The underside of a bench instrument needs a closing panel that also carries one circuit board. Widths are from the middle, depths from the instrument's front.

- Side panels 978 mm apart, up to 1.5 mm out per side after welding. Front flange ends at depth 18, rear panel starts at 519.
- Frame above: M4 threads at ±479, depths 170 and 350.
- Six feet, 28 mm across, clamp the panel to the frame at 0 and ±457, depths 28 and 492. Their threaded inserts are 11 mm across.
- Weighing-cell screws above must be reachable with the panel on: ±457 wide, depths 108 to 136, heads 8 mm. A separate hatch, 944 × 114 mm, closes this opening from below, with six M4 screws at 0 and ±400, depths 73 and 171.
- Board 180 × 80 mm, centred at −150, depth 400, held at six points: its corners and the middles of its long sides, 5 mm in from the edges.
- It needs an earth connection. Damp bench below.
- 200 a year.

The feet clamp straight through to the frame, so the panel carries only a board and can be light. 1.2 mm aluminium 5052-H32 weighs about 1.3 kg here. Left bare it doesn't rust, and the hatch earths through its screws. It is one flat laser cut.

At 975 × 500 mm it leaves 1.5 mm at each side. The frame screws get slots of 9 × 5 mm, long across the width, to take up the same error.

The opening is 926 × 80 mm, so the outermost screw heads clear its ends by 2 mm. That leaves the hatch a lap of 9 mm at the ends and 17 mm along the sides, where six 5.4 mm holes take pressed-in M4 nuts.

Foot holes are 13 mm, clear of the inserts. Six 4.2 mm holes take the board's stand-offs and one of 4 mm the earth stud.

CAD program (build123d, mm):

```python
"""Floor."""

from build123d import *

DRIP_Y = 122  # the middle of the weighing cells, and of the opening under them
WIDTH = 980
DEPTH = 520
SKIN = 1
FOOT_X = 457
FOOT_Y = 28
INSIDE_X = WIDTH / 2 - SKIN
REAR_Y = DEPTH - SKIN
GAP = 0.5  # behind the panels that come off, and half of it in front
END_GAP, SLOTTED = 1.5, {4: (9, 5), 5: (10, 6)}  # their gap at each end, and slots for M4 and M5, take up the welded frame's width
CLINCH_HOLE = 5.4
STANDOFF_HOLE = 4.2
STUD_HOLE = 4
TUBE = 20
FRAME_X = INSIDE_X - TUBE / 2
FLOOR_T = 1.2
SILL_Y = FOOT_Y - TUBE / 2
FEET = [(x, y) for y in (FOOT_Y, DEPTH - FOOT_Y) for x in (-FOOT_X, 0, FOOT_X)]
FLOOR_SCREW_Y, FOOT_HOLE = (170, 350), 13
HATCH_L, HATCH_W, HATCH_LAP, HATCH_SCREW_X, HATCH_SCREW_IN = 944, 114, (9, 17), 400, 8  # under the scales
FLOOR_EARTH = (20, 440)
BOARD_MARGIN = 5
SCALE_BOARD, SCALE_BOARD_AT = (180, 80), (-150, 400)


def holes(plane, d, spots):
    with BuildSketch(plane) as section:
        with Locations(*spots):
            Circle(d / 2)
    return section.sketch


def slots(plane, screw, spots, turn=0):
    with BuildSketch(plane) as section:
        with Locations(*spots):
            SlotOverall(*SLOTTED[screw], rotation=turn)
    return section.sketch


def board_holes(size, at=(0, 0)):
    return [(at[0] + sx * (size[0] / 2 - BOARD_MARGIN), at[1] + sy * (size[1] / 2 - BOARD_MARGIN)) for sx in (-1, 0, 1) for sy in (-1, 1)]


FLOOR_SCREWS = [(s * FRAME_X, y) for s in (-1, 1) for y in FLOOR_SCREW_Y]
HATCH_SCREWS = [(x, DRIP_Y + s * (HATCH_W / 2 - HATCH_SCREW_IN)) for x in (-HATCH_SCREW_X, 0, HATCH_SCREW_X) for s in (-1, 1)]

with BuildPart() as part:
    with BuildSketch():
        with Locations((0, (SILL_Y + REAR_Y) / 2 - GAP / 4)):
            RectangleRounded(2 * (INSIDE_X - END_GAP), REAR_Y - SILL_Y - 1.5 * GAP, 2)
        with Locations((0, DRIP_Y)):
            RectangleRounded(HATCH_L - 2 * HATCH_LAP[0], HATCH_W - 2 * HATCH_LAP[1], 5, mode=Mode.SUBTRACT)
    extrude(amount=FLOOR_T)
    extrude(slots(Plane.XY, 4, FLOOR_SCREWS), FLOOR_T, mode=Mode.SUBTRACT)
    for d, spots in ((FOOT_HOLE, FEET), (CLINCH_HOLE, HATCH_SCREWS), (STANDOFF_HOLE, board_holes(SCALE_BOARD, SCALE_BOARD_AT)), (STUD_HOLE, [FLOOR_EARTH])):
        extrude(holes(Plane.XY, d, spots), FLOOR_T, mode=Mode.SUBTRACT)

result = part.part
```
